- Takes heat from six power transistors on a robot joint's drive board into the aluminium cover above, and insulates them from it.
- Datum: centre of the transistor group, at the level of their tops.
- Transistors: each 3.3 x 3.3, in two rows 5.3 apart, three to a row at 6.2 pitch.
- Cover: a flat face 2.5 above the tops; a boss wall stands 6.7 from the centre, across the rows.
- Heat: up to 0.5 W from each at peak torque.
- The gap varies a little from unit to unit, and the cover comes off for service.
- 1,500 a year.

A gap that varies needs something soft, so this is a ceramic-filled silicone pad of 5 W/m K, die cut from strip. Its own tack holds it to the cover, so no glue has to be broken at service.

- It is 3 mm thick and squeezed to 2.5. That 17 % keeps it in touch with all six transistors if the gap comes out slightly larger.
- The group measures 8.6 x 15.7. The pad is 10 x 17, about 0.7 over on each side for placing by hand, and it stays 1.7 from the boss.
- Corners of radius 2 still cover the outermost transistors.
- Through the area of one transistor alone, 0.5 W gives 0.5 × 0.0025 / (5 × 0.0000109) = 23 °C, which is acceptable for a short peak.

The model, in FreeCAD:

```python
"""Thermal pad."""

import FreeCAD as App
import Part
from FreeCAD import Vector

CORNER_R = 2
PAD_L, PAD_W, PAD_T = 10, 17, 3

pad = Part.makeBox(PAD_L, PAD_W, PAD_T, Vector(-PAD_L / 2, -PAD_W / 2, 0))
corners = [
    e for e in pad.Edges
    if abs(e.Vertexes[0].Z - e.Vertexes[-1].Z) > PAD_T / 2
]
pad = pad.makeFillet(CORNER_R, corners)

result = pad
Part.show(result)
```
